Body of a 300 mm three-jaw chuck for a welding turntable. The table's face is z = 0. A 150 mm register there is 2 mm deep, with three M8 threads on a 120 mm circle; the screws are M8 x 35 and may reach 12 mm below the face.

A scroll plate turns on the body: 150 mm bore, 274 mm outside, from z = 11 to 23, with a spiral rib up to 27. Nothing but the body keeps it from dropping, and a lever ring with a 220 mm bore hangs under it from z = 3 to 11.

The jaws slide radially, 120 degrees apart. Each is 19 mm wide from z = 27.2 to 33 and 12.9 mm wide from there to 38, where it widens again. Its teeth reach down to 23.2. Every jaw has its own place and mustn't be mixed up.

Each jaw pushes with about 1 kN. Pipe up to 80 mm passes through the middle. Dust and spatter get in, so the scroll needs oil. Quantity: 300 a year.

Grey iron, sand-cast, slides well against steel jaws and gives the pocketed shape directly; the hub, its groove, the bore, the pocket's ceiling and the guideways' tops are then turned, and the slots milled.

A hub, 149.89 mm across with a 100 mm bore, enters the register and also carries the scroll. A groove for a 150 mm circlip keeps the scroll up, inside the lever ring's bore. The pocket is 278 mm across, 2 mm clear of the scroll all round, with its ceiling at 27.2 mm.

The jaws' shoulders end at 33 mm, so the iron above them has to hold them down. Only there do I raise the face from 33 to 38 mm, in three guideways 56 mm wide; that gives lips 4.9 mm thick over each T-slot. Raising the whole face would add over 1 kg. The slots are 19.6 mm wide below and 13 mm at the neck.

Three M8 screws sit in counterbores between the slots, seated at 23 mm, so 12 mm passes the table's face. One, two or three drilled dots mark the slots. A 10 mm hole takes a ball oiler over the scroll.

The part in build123d (millimetres):

```python
"""Chuck body."""

from math import cos, radians, sin, tan
from build123d import *

CLEAR = {4: 4.5, 5: 5.5, 6: 6.6, 8: 9, 10: 11, 16: 17.5}
RECESS = 2
CHUCK_D, CHUCK_BORE, CHUCK_HUB, CHUCK_PCD, CHUCK_SCREW_TURN = 300, 100, 150, 120, 60
CHUCK_FACE, GUIDE_TOP, GUIDE_W, GUIDE_SLOPE, RIM_FROM, COUNTERBORE_D, SCREW_SEAT = 33, 38, 56, 30, 17, 15, 23
OILER_R = 98
OILER_D = 10
POCKET_D, POCKET_Z, SLOT_FLOOR, NECK_W, JAW_PLAY = 278, 27.2, 22.8, 13, 0.1
SCROLL_BACK = 11
CLIP_T = 4
CLIP_GROOVE = 145
CLIP_PLAY = 0.15
JAW_W = 19
MARK_D = 2
MARK_STEP = 3
SLOT_MARK_R = 145
DOWN = (Align.CENTER, Align.CENTER, Align.MAX)


def polar(r, angle):
    return r * cos(radians(angle)), r * sin(radians(angle))


def chamfered(profile):
    """The corners (diameter, z) of a turned outline; a third number chamfers that corner."""
    corners = []
    for k, (d, z, *size) in enumerate(profile):
        here = Vector(d / 2, z)
        sides = [Vector(p[0] / 2, p[1]) for p in (profile[k - 1], profile[(k + 1) % len(profile)])]
        corners += [here + (side - here).normalized() * size[0] for side in sides] if size else [here]
    return [(2 * p.X, p.Y) for p in corners]


def section(profile):
    """The half section of a turned piece, to be revolved about Z."""
    return Face(Wire.make_polygon([(d / 2, 0, z) for d, z in chamfered(profile)]))


def dots(count):
    """A row of drilled points along Y, downward from each current location."""
    with GridLocations(0, MARK_STEP, 1, count):
        Cone(0, MARK_D / 2, MARK_D / 2, align=DOWN, mode=Mode.SUBTRACT)


def between(x0, x1, y0, y1, mode=Mode.ADD):
    with Locations((x0, y0)):
        Rectangle(x1 - x0, y1 - y0, align=Align.MIN, mode=mode)


HUB_D_CHUCK, CLIP_TOP = CHUCK_HUB - 0.11, SCROLL_BACK - CLIP_PLAY
CLIP_FLOOR = CLIP_TOP - CLIP_T
CHUCK_BODY = [(CHUCK_BORE, -RECESS, 0.5), (HUB_D_CHUCK, -RECESS, 0.5), (HUB_D_CHUCK, CLIP_FLOOR), (CLIP_GROOVE, CLIP_FLOOR), (CLIP_GROOVE, CLIP_TOP + CLIP_PLAY), (HUB_D_CHUCK, CLIP_TOP + CLIP_PLAY),
              (HUB_D_CHUCK, POCKET_Z), (POCKET_D, POCKET_Z), (POCKET_D, RIM_FROM), (CHUCK_D, RIM_FROM), (CHUCK_D, CHUCK_FACE), (CHUCK_BORE, CHUCK_FACE)]


def guideways(reach, top):
    """The three raised pads, with the slope that they are cast with."""
    lean = tan(radians(GUIDE_SLOPE))
    foot, crown = GUIDE_W / 2 + (GUIDE_TOP - CHUCK_FACE) * lean, GUIDE_W / 2 + (GUIDE_TOP - top) * lean
    with BuildPart() as pads:
        for k in range(3):
            with BuildSketch(Plane.YZ.rotated((0, 0, 120 * k))):
                Polygon((-foot, CHUCK_FACE), (foot, CHUCK_FACE), (crown, top), (-crown, top), align=None)
            extrude(amount=reach)
    return pads.part


with BuildPart() as body:
    revolve(section(CHUCK_BODY), Axis.Z)
    add(guideways(CHUCK_D, GUIDE_TOP))
    Cylinder(CHUCK_D / 2, CHUCK_D, mode=Mode.INTERSECT)
    Hole(CHUCK_BORE / 2)
    for k in range(3):
        with BuildSketch(Plane.YZ.rotated((0, 0, 120 * k))):
            between(-JAW_W / 2 - 0.3, JAW_W / 2 + 0.3, SLOT_FLOOR, CHUCK_FACE + JAW_PLAY)
            between(-NECK_W / 2, NECK_W / 2, SLOT_FLOOR, GUIDE_TOP)
        extrude(amount=CHUCK_D, mode=Mode.SUBTRACT)
        with Locations(Rot(0, 0, 120 * k) * Pos(SLOT_MARK_R, 0, SLOT_FLOOR)):
            dots(k + 1)
    with Locations((0, 0, CHUCK_FACE)):
        with PolarLocations(CHUCK_PCD / 2, 3, CHUCK_SCREW_TURN):
            CounterBoreHole(CLEAR[8] / 2, COUNTERBORE_D / 2, CHUCK_FACE - SCREW_SEAT)
        with Locations(polar(OILER_R, CHUCK_SCREW_TURN)):
            Hole(OILER_D / 2)

result = body.part
```
